Please design the air bearing pad that carries the bridge of a measuring machine over lapped granite. Heights count from its running face.

- Load: 3 kN steady, up to 4 kN while the bridge brakes. Air is at 6 bar; the film is about 8 µm.
- It rocks on a stud with a 12 mm ball, centred at 19 mm. The stud's 25 mm collar lies between 15.8 and 17 mm, under a DIN 472 ring for a 26 mm bore, whose underside is at 18 mm.
- Air comes through an M5 hose fitting from the side, and leaves through a pressed-in jet, 2 mm in diameter and 3 mm long.
- The plate above is at 24 mm. One pad stands inside an upright rectangular tube, 138 x 238 mm inside, with its hose fitting pointing along the 238 mm.

It must right itself when tilted and must not hammer. Volume is 24 a year.

At 125 mm diameter the pad has 12,270 mm², so 4 kN needs a mean 3.3 bar of the 6 supplied. It clears the tube by 6.5 mm a side, and at 21 mm thick it has 3 mm to rock under the plate.

A pad held at its middle bows under load. Aluminium would bow 2.8 times as much as stainless steel, and steel that rusts would spoil the face. The disc is turned, then milled and drilled; lapping leaves the face hollow by 4 µm, about the estimated bow. The grooves are cut only after that, as lapping would wear them away.

The inlet runs in at 7 mm height, which leaves 3.9 mm of metal under the ball's seat. Its fitting seals on a spot face.

Four spokes feed four separate 70° arcs near the rim, so the side that closes builds its own pressure. They are 1 mm wide and only 0.02 mm deep: about 10 mm³ against 98 in the film. A large store of air there would let the pad hammer.

The part in CadQuery (millimetres):

```python
"""Pad 125."""

import math
import cadquery as cq

PAD_T, PAD_BALL, BALL_Z, INLET_Z, INLET_SUNK = 21, 12, 19, 7, 5
PAD_LOAD = 125
PAD_WELL = 26
PAD_FLOOR = 15
CLIP_Z = 18
CLIP_GROOVE_D = 27.2
CLIP_GROOVE_W = 1.3
JET_D = 2
GROOVE_W, GROOVE_IN, GROOVE_ARC, SPOKES = 1, 8, 70, 4
GROOVE_DEPTH = 0.02


def polar(radius, angle, past=0):
    """The point at a radius and an angle, moved on along the tangent."""
    a = math.radians(angle)
    return (radius * math.cos(a) - past * math.sin(a), radius * math.sin(a) + past * math.cos(a))


d = PAD_LOAD

r, groove = d / 2, d / 2 - GROOVE_IN

# its lapped face is drawn without the hollow
part = (
    cq.Workplane("XY")
    .circle(r)
    .extrude(PAD_T)
    .faces("<Z or >Z")
    .edges()
    .chamfer(0.5)
)
well = cq.Workplane("XY", origin=(0, 0, PAD_FLOOR)).circle(PAD_WELL / 2).extrude(PAD_T - PAD_FLOOR)
part = part.cut(well).faces(">Z").edges(cq.selectors.RadiusNthSelector(0)).chamfer(0.3)

clip_groove = cq.Workplane("XY", origin=(0, 0, CLIP_Z)).circle(CLIP_GROOVE_D / 2).extrude(CLIP_GROOVE_W)
ball = cq.Workplane("XY", origin=(0, 0, BALL_Z)).sphere(PAD_BALL / 2)
part = part.cut(clip_groove).cut(ball)

seat = r - INLET_SUNK  # the fitting's gasket seals on this spot face
inlet = (
    cq.Workplane("XZ", origin=(0, 0, INLET_Z))
    .polyline([
        (-1 - 2.1 / math.tan(math.radians(70)), 0),  # the drill's point
        (-1, 2.1),
        (seat - 6, 2.1),
        (seat - 6, 2.5),
        (seat, 2.5),
        (seat, 5),
        (r + 1, 5),
        (r + 1, 0),
    ])
    .close()
    .revolve(360, (0, 0), (1, 0))
)
jet = cq.Workplane("XY").circle(JET_D / 2).extrude(INLET_Z)
part = part.cut(inlet).cut(jet)

# each spoke feeds an arc of its own, so that the film rights a tilted pad
inner, outer, half = groove - GROOVE_W / 2, groove + GROOVE_W / 2, GROOVE_ARC / 2
arc = (
    cq.Workplane("XY")
    .moveTo(*polar(outer, -half))
    .threePointArc((outer, 0), polar(outer, half))
    .threePointArc(polar(groove, half, GROOVE_W / 2), polar(inner, half))
    .threePointArc((inner, 0), polar(inner, -half))
    .threePointArc(polar(groove, -half, -GROOVE_W / 2), polar(outer, -half))
    .close()
    .extrude(GROOVE_DEPTH)
)
spoke = cq.Workplane("XY").center(groove / 2, 0).rect(groove, GROOVE_W).extrude(GROOVE_DEPTH)
feed = arc.union(spoke)
for k in range(SPOKES):
    part = part.cut(feed.rotate((0, 0, 0), (0, 0, 1), 360 / SPOKES * k))

result = part
```
